The two lift arms of a slope mower are tied together by this crosspiece, which carries the mowing head at its middle. Measured from its centre, the outer arm plates' inner faces stand 312 mm to each side; they are 116 mm high there and reach 56 mm forward. Two inner arm plates, 12 mm thick, butt against its back at 274 mm to each side. A pivot boss 75 mm in diameter passes through the centre from back to front, and a tool plate lies on the front. The head may press down with 7.4 kN, and back with 18.4 kN when the machine drives into a bank. One per machine, 150 a year.

Load comes from two directions and can also twist the piece, so a closed square tube suits it better than a channel. I saw 100 × 100 × 6 box section in S355 to 624 mm, which just fits between the outer plates and leaves 8 mm above and below for welds.

A 75.3 mm hole is milled through front and back for the boss. That is the weak place, since it takes most of the two walls that resist the push. With the inner arms as supports, 18.4 kN × 548 / 4 gives 2.5 kNm; over the remaining 22.3 cm³ that is 113 MPa. The downward load adds about 19. The boss and tool plate, once welded on, give back some of the lost section, but I don't count on them.

The model, in OpenSCAD:

```openscad
// Lift beam. It runs across the machine along z, from one end at z = 0, so its centre lies at z = 312; x points forward.

$fn = 96;

BEAM_WALL = 6;
RAM_Y = 296;
LIFT_ARM_GAP = 32;
LIFT_BEAM = 100;
LIFT_BEAM_L = 2 * RAM_Y + LIFT_ARM_GAP;
FLOAT_BOSS_D = 75;
WELD_FIT = 0.3;
eps = 0.01;

module rounded_rectangle(w, h, r) {
    offset(r = r)
        square([w - 2 * r, h - 2 * r], center = true);
}

// Box section along z, w wide in x.
module box_tube(w, h, wall, length) {
    linear_extrude(height = length)
        difference() {
            rounded_rectangle(w, h, 2 * wall);
            rounded_rectangle(w - 2 * wall, h - 2 * wall, wall);
        }
}

difference() {
    box_tube(LIFT_BEAM, LIFT_BEAM, BEAM_WALL, LIFT_BEAM_L);
    translate([0, 0, LIFT_BEAM_L / 2])
        rotate([0, 90, 0])
            cylinder(d = FLOAT_BOSS_D + WELD_FIT, h = LIFT_BEAM + 2 * eps, center = true);
}
```
